When a drone's leg snaps straight, its lower limb must be caught softly. This part does that, and four are needed a year.

- It sits between two flat faces 15 mm from the joint's axis. One is fixed. The other swings with the limb, and stands 6 mm from the first when the leg is straight.
- Both faces are 7 mm wide. The fixed one is 5 mm high, with a ledge 1 mm deep along its foot. The moving one starts 0.5 mm above the ledge and reaches higher.
- The motor can hold the limb against it with 80 N.
- A free swing brings 0.25 J. The parts behind the faces should see no more than 200 N.
- It works dry, 120 mm from the leg's motors, and mustn't fall out when the leg folds and the moving face leaves it.

0.25 J has to be taken up with less than 200 N, so a springy stop must give by at least 2 × 0.25 / 200 = 2.5 mm. Rubber does that within 6 mm, in one piece.

I cut a piece 5 mm long from 6 mm square NBR cord. One side of the square fills the gap exactly, so the limb first touches when the leg is straight. The other leaves 1 mm of the 7 mm faces free, where the rubber can bulge.

The moving face meets 4.5 mm of its length, so held by the motor it bears 80 / (6 × 4.5) = 3.0 MPa. I estimate that the knock presses it in by 2.8 mm with 180 N, which lets the leg pass straight by about 11 degrees for a moment. That is to be tested.

It is glued to the fixed face and its ledge. Square cord needs only a saw cut, and no mould.

The part in CadQuery (millimetres):

```python
"""Ankle buffer.

The origin lies level with the ledge, in the middle of the square, 15 mm from the joint's axis.
x runs from the fixed face to the moving one, y away from the axis, z up from the ledge.
"""

import cadquery as cq

HUB_STOP = 3
BUFFER_X = (-3, HUB_STOP)
BUFFER_Y = (12, 18)
BUFFER_T = 5

result = (
    cq.Workplane("XY")
    .center(sum(BUFFER_X) / 2, 0)
    .rect(BUFFER_X[1] - BUFFER_X[0], BUFFER_Y[1] - BUFFER_Y[0])
    .extrude(BUFFER_T)
)
```
